The base on which a drone's parcel gripper is built. 100 a year.

Datum: centre of the top face; x along the carton, y across it, in mm.

- From above: the docking probe at (0, 0), held by an M6 screw from below. The hub, 40 × 56 at the centre, with its servo cradle reaching to x = 58, y = 90; 2.9 mm screws at (0, ±20) and (50, 71).
- Shaft supports at x = ±96.7 and guide blocks, 20 × 30, at x = ±163; screws at y = ±10 in each. A 12 mm rod passes down through each guide block.
- Two 8 mm aluminium shafts, 25 above, run through hub, supports and blocks. They carry most of the bending from the parcel, 132 N at worst.
- Flat room for a battery, 56 × 30 at (14, −48), and a radio, 34 × 22 at (−66, 0).
- Gripper arms swing at |x| = 101 to 123; stay within |y| = 40 there.
- The carton's top is 17 below. Outdoors.

Everything stands on one face, and the shafts take the bending: two of 8 mm have a second moment of 402 mm⁴, while a plate 56 mm wide and 2 mm thick has 37. So the base only has to keep the supports in place and pass the probe's pull from the M6 screw's head about 3 mm outward to the hub, which stands round the probe, and a flat laser-cut plate of 2 mm does that. In 7075-T6 it stays stiff and light, black anodising after cutting guards it outdoors, and the carton keeps 15 mm below it for the screw heads.

The outline follows what it carries. It is 346 mm long, ends flush with the guide blocks, and is 30 mm wide there and between the gripper arms. In the middle it widens to 56 mm, with one lobe forward to y = 90 under the servo and one back to y = −66 under the battery.

All eleven holes for the 2.9 mm screws are 3.4 mm clearance holes, so the screws draw the printed supports down. The rods pass through 12.6 mm holes. Windows between the supports take out weight.

The model, in CadQuery:

```python
"""Carrier spine. z = 0 is its underside; the brief's datum, the top face, is at z = 2."""

import cadquery as cq

M3_CLEAR = 3.4
M6_CLEAR = 6.6
JAW_Y = 20
RIB_X = 112
RIB_D = 12
JAW_ARM_W = 22
SPINE_T = 2
BLOCK_T, BLOCK_SCREW_Y = 8, 10
BLOCK_X = RIB_X - JAW_ARM_W / 2 - 0.3 - BLOCK_T / 2
FENCE_X = 163
FENCE_BLOCK = (20, 30, 40)
SERVO_X = 42
SERVO_SPAN = 51
SERVO_Y = JAW_Y + SERVO_SPAN
CRADLE_T = 16

HUB_SCREWS = [(0, -JAW_Y), (0, JAW_Y), (SERVO_X + CRADLE_T / 2, SERVO_Y)]
SPINE_SCREWS = HUB_SCREWS + [(i * x, j * BLOCK_SCREW_Y) for x in (BLOCK_X, FENCE_X) for i in (-1, 1) for j in (-1, 1)]

end, half = FENCE_X + FENCE_BLOCK[0] / 2, FENCE_BLOCK[1] / 2
edge = [(end, -half), (end, half), (104, half), (98, 28), (72, 28), (72, 62), (60, 90), (22, 90), (-8, 62), (-30, 28), (-98, 28), (-104, half),
        (-end, half), (-end, -half), (-104, -half), (-98, -28), (-24, -28), (-17, -66), (45, -66), (52, -28), (98, -28), (104, -half)]

windows = (
    cq.Workplane("XY")
    .moveTo(56, 0).rect(62, 34)
    .moveTo(-35, 0).rect(20, 34)
    .extrude(SPINE_T)
    .edges("|Z").fillet(8)
)

spine = (
    cq.Workplane("XY")
    .polyline(edge).close()
    .extrude(SPINE_T)
    .edges("|Z").fillet(3)
    .cut(windows)
    .pushPoints([(-128, 0), (128, 0)]).slot2D(42, 14).cutBlind(SPINE_T)
    .pushPoints([(0, 0)]).circle(M6_CLEAR / 2).cutBlind(SPINE_T)
    .pushPoints([(FENCE_X, 0), (-FENCE_X, 0)]).circle(RIB_D / 2 + 0.3).cutBlind(SPINE_T)
    .pushPoints(SPINE_SCREWS).circle(M3_CLEAR / 2).cutBlind(SPINE_T)
)

result = spine
```
